Under the helmet of a toy astronaut, the suit needs a collar in a second colour, without paint. The torso's front has a recess for it, 0.9 mm deep, which follows the curved chest. From the torso's top edge it runs down 15 mm at the middle. It is 38 mm wide at that edge, 37.4 mm at 3 mm down and 33.6 mm at 10 mm down. Two 1.9 mm holes pass through its floor, 9 mm to each side of the middle and 5.8 mm down, with 3 mm free behind the wall. In front the collar may stand 2 mm proud before it crowds the chin. A child's fingernail must not lift it. The toy sells 100,000 a year.

A separate moulding in turquoise ABS gives the second colour, and the recess gives it a clean edge without a paint mask.

The plate follows the recess with 0.1 mm of play all round and 0.06 mm for cement under it. Its border stands 0.45 mm proud, which shows an edge but gives a fingernail little hold. That makes it 1.3 mm thick. Inside the border a raised panel stands 0.95 mm proud, so the collar reads as two layers.

The recess's edge places the plate sideways and from below. The recess is open at the top, so two pegs on the back enter the holes and keep the plate from sliding up while the cement sets. They are about 1.55 mm thick there, which leaves 0.17 mm all round, so that they find the holes easily. They taper to leave the mould.

The front and back both follow the chest's curve, so the border keeps an even wall.

CAD program (FreeCAD, mm):

```python
"""Collar plate, drawn where it stands in the robot: z points up, the front faces -y, and the torso's top edge lies at z = 130.4."""

import FreeCAD as App
import Part
from FreeCAD import Vector
from math import copysign, cos, hypot, pi, radians, sin, tan

DRAFT = 0.6
CEMENT = 0.06  # bond line
TORSO = [(49, 21, 18, 17), (51.5, 26.5, 22.8, 20.6), (56, 31.2, 27.4, 24.4), (62, 34.3, 31.3, 27.4), (66.5, 35.8, 32.9, 28.6), (72, 37.2, 34.3, 29.8), (80, 38, 35.5, 30.8), (86, 38, 36, 31), (96, 37.3, 35.7, 30.8),
         (104, 35.7, 34.5, 29.8), (111, 33.6, 32.7, 28.4), (116, 31.6, 31, 27), (123, 27.7, 27.3, 24.2), (128, 23.6, 22.8, 20.8), (130.4, 21.4, 19.8, 19.2)]
TORSO_WALL, TORSO_FULLNESS = 2, 2.4
COLLAR_PLATE = [(0, 136), (14, 136), (18.6, 133), (18.5, 127), (16.6, 120.4), (12.6, 116.8), (6, 115.9), (0, 115.6)]
COLLAR_PANEL = [(0, 136), (11, 136), (14.8, 133), (14.4, 127), (13.4, 122.6), (11, 120.5), (5, 119.9), (0, 119.7)]
PLATE_SUNK = 0.9
COLLAR_PROUD = 0.45
PANEL_PROUD = 0.95
COLLAR_PEGS = [(-9, 124.6), (9, 124.6)]
PLATE_PEG_D = 1.8
X = Vector(1, 0, 0)
Y = Vector(0, 1, 0)


def running(steps):
    """The running total of the steps, from 0."""
    run = [0.0]
    for step in steps:
        run.append(run[-1] + step)
    return run


def count_to(run, s):
    """How many values of a rising list are not above s."""
    return sum([r <= s for r in run])


def rod(start, way, length, d, draft):
    """A pin or hole of diameter d at start, which narrows along way by the draft."""
    return Part.makeCone(d / 2, d / 2 - length * tan(radians(draft)), length, start, way)


def blend(rows, count):
    """Rows at even steps on curves that pass through the given rows and never overshoot them."""
    steps = [hypot(b[0] - a[0], max(abs(v - u) for u, v in zip(a[1:], b[1:]))) for a, b in zip(rows, rows[1:])]
    rates = [[(v - u) / h for u, v in zip(a, b)] for a, b, h in zip(rows, rows[1:], steps)]
    slopes = [rates[0], *([2 * p * q / (p + q) if p * q > 0 else 0 for p, q in zip(a, b)] for a, b in zip(rates, rates[1:])), rates[-1]]
    run, out = running(steps), []
    for i in range(count):
        s = run[-1] * i / (count - 1)
        k = min(count_to(run, s), len(steps)) - 1
        t, h = (s - run[k]) / steps[k], steps[k]
        out.append([(1 + 2 * t) * (1 - t) ** 2 * a + t * (1 - t) ** 2 * h * p + t * t * (3 - 2 * t) * b + t * t * (t - 1) * h * q for a, b, p, q in zip(rows[k], rows[k + 1], slopes[k], slopes[k + 1])])
    return out


def row_at(rows, station):
    """The sizes at a station between rows; beyond the ends they run straight on."""
    k = min(max(count_to([r[0] for r in rows], station), 1), len(rows) - 1)
    a, b = rows[k - 1], rows[k]
    return [u + (v - u) * (station - a[0]) / (b[0] - a[0]) for u, v in zip(a, b)]


def offset_rows(rows, offset, count, span):
    """Rows of the surface that lies offset outside the given one (inside, if negative), as a rolling ball finds it."""
    fine = blend(rows, 200)
    first, last = span
    turns = [radians(a) for a in range(-84, 85, 4)]
    pick, out = max if offset > 0 else min, []
    for k in range(121):
        station = first + (last - first) * k / 120
        near = [(row_at(fine, station + offset * sin(t)), offset * cos(t)) for t in turns]
        out.append([station, *(pick([row[i] + grow for row, grow in near]) for i in range(1, len(rows[0])))])
    return blend(out, count)


def arch(foot, across, up, fullness, draft=0.0, steps=14):
    """Half an oval from foot + across over foot + up to foot - across. Fullness 2 is an ellipse, 4 nearly square; its legs lean in by the draft."""
    lean = up.Length * tan(radians(draft)) / across.Length
    turns = [k * pi / 400 for k in range(401)]
    rise = [sin(t) ** (2 / fullness) if 0 < k < 400 else 0 for k, t in enumerate(turns)]
    reach = [(1 - lean * r) * copysign(abs(cos(t)) ** (2 / fullness), cos(t)) for t, r in zip(turns, rise)]
    fine = [foot + across * a + up * r for a, r in zip(reach, rise)]
    run = running([(b - a).Length for a, b in zip(fine, fine[1:])])
    points = [fine[0]]
    for k in range(1, steps):
        s = run[-1] * k / steps
        i = count_to(run, s) - 1
        points.append(fine[i] + (fine[i + 1] - fine[i]) * ((s - run[i]) / (run[i + 1] - run[i])))
    points.append(fine[-1])
    ways = [(up * way - across * lean).normalize() * (run[-1] / steps) for way in (1, -1)]

    # slopes of the smooth cubic spline through the points, with its end slopes given
    slopes = [ways[0], *((b - a) * 0.5 for a, b in zip(points, points[2:])), ways[1]]
    for _ in range(30):
        for i in range(1, steps):
            slopes[i] = ((points[i + 1] - points[i - 1]) * 3 - slopes[i - 1] - slopes[i + 1]) * 0.25
    poles = [points[0], points[0] + slopes[0] * (1 / 3)]
    for i in range(1, steps):
        poles.append((points[i] + slopes[i] * (1 / 3)) * 2 - (points[i + 1] - slopes[i + 1] * (1 / 3)))
    poles += [points[-1] - slopes[-1] * (1 / 3), points[-1]]
    curve = Part.BSplineCurve()
    curve.buildFromPolesMultsKnots(poles, [4] + [1] * (steps - 1) + [4], [float(k) for k in range(steps + 1)], False, 3)
    return curve


def closed(curve, *corners):
    """An open curve, closed by straight lines from its end through the corners."""
    points = [curve.EndPoint, *corners, curve.StartPoint]
    return Part.Wire([curve.toShape(), *(Part.makeLine(a, b) for a, b in zip(points, points[1:]))])


def outline(half, grow, y):
    """A closed curve at y as seen from the front, from the (x, z) of its +x half, clockwise from the top."""
    points = [*half, *((-x, z) for x, z in half[-2:0:-1])]
    around = list(zip(points[-1:] + points[:-1], points, points[1:] + points[:1]))
    grown = [(x - grow * (b[1] - a[1]) / hypot(b[0] - a[0], b[1] - a[1]), z + grow * (b[0] - a[0]) / hypot(b[0] - a[0], b[1] - a[1])) for a, (x, z), b in around]
    run = running([hypot(b[0] - p[0], b[1] - p[1]) for _, p, b in around])
    curve = Part.BSplineCurve()
    curve.interpolate(Points=[Vector(x, y, z) for x, z in grown], PeriodicFlag=True, Parameters=run)
    return Part.Wire([curve.toShape()])


def prism(half, grow, back, front, draft=DRAFT):
    """An outline drawn forward from y = back, where it is grown, to y = front; it narrows by the draft."""
    lean = abs(front - back) * tan(radians(draft))
    return Part.makeLoft([outline(half, grow, back), outline(half, grow - lean, front)], True, True)


def trunk(offset, past=0.0):
    """The front half of the torso, offset outward; with past it runs on beyond the seam and the neck."""
    wires = []
    for z, x, front, _ in offset_rows(TORSO, offset, 22, (TORSO[0][0] - min(offset, 0) * 1.2, TORSO[-1][0] + past / 4)):
        curve = arch(Vector(0, 0, z), X * x, Y * -front, TORSO_FULLNESS, 1.5)
        wires.append(closed(curve, *(Vector(way * x, past, z) for way in (-1, 1) if past)))
    return Part.makeLoft(wires, True, False, False, 8)


plate = trunk(COLLAR_PROUD).common(prism(COLLAR_PLATE, -0.1, -8, -42, -DRAFT))
panel = trunk(PANEL_PROUD).common(prism(COLLAR_PANEL, 0.2, -9, -42))
plate = plate.fuse(panel).removeSplitter()
plate = plate.cut(trunk(CEMENT - PLATE_SUNK, 2))

peg_outside = trunk(-0.4)
peg_inside = trunk(-TORSO_WALL - 1.2, 2)
pegs = [rod(Vector(x, -40, z), Y, 40, PLATE_PEG_D + 0.1, DRAFT).common(peg_outside).cut(peg_inside) for x, z in COLLAR_PEGS]
plate = plate.multiFuse(pegs).removeSplitter()

result = plate
Part.show(result)
```
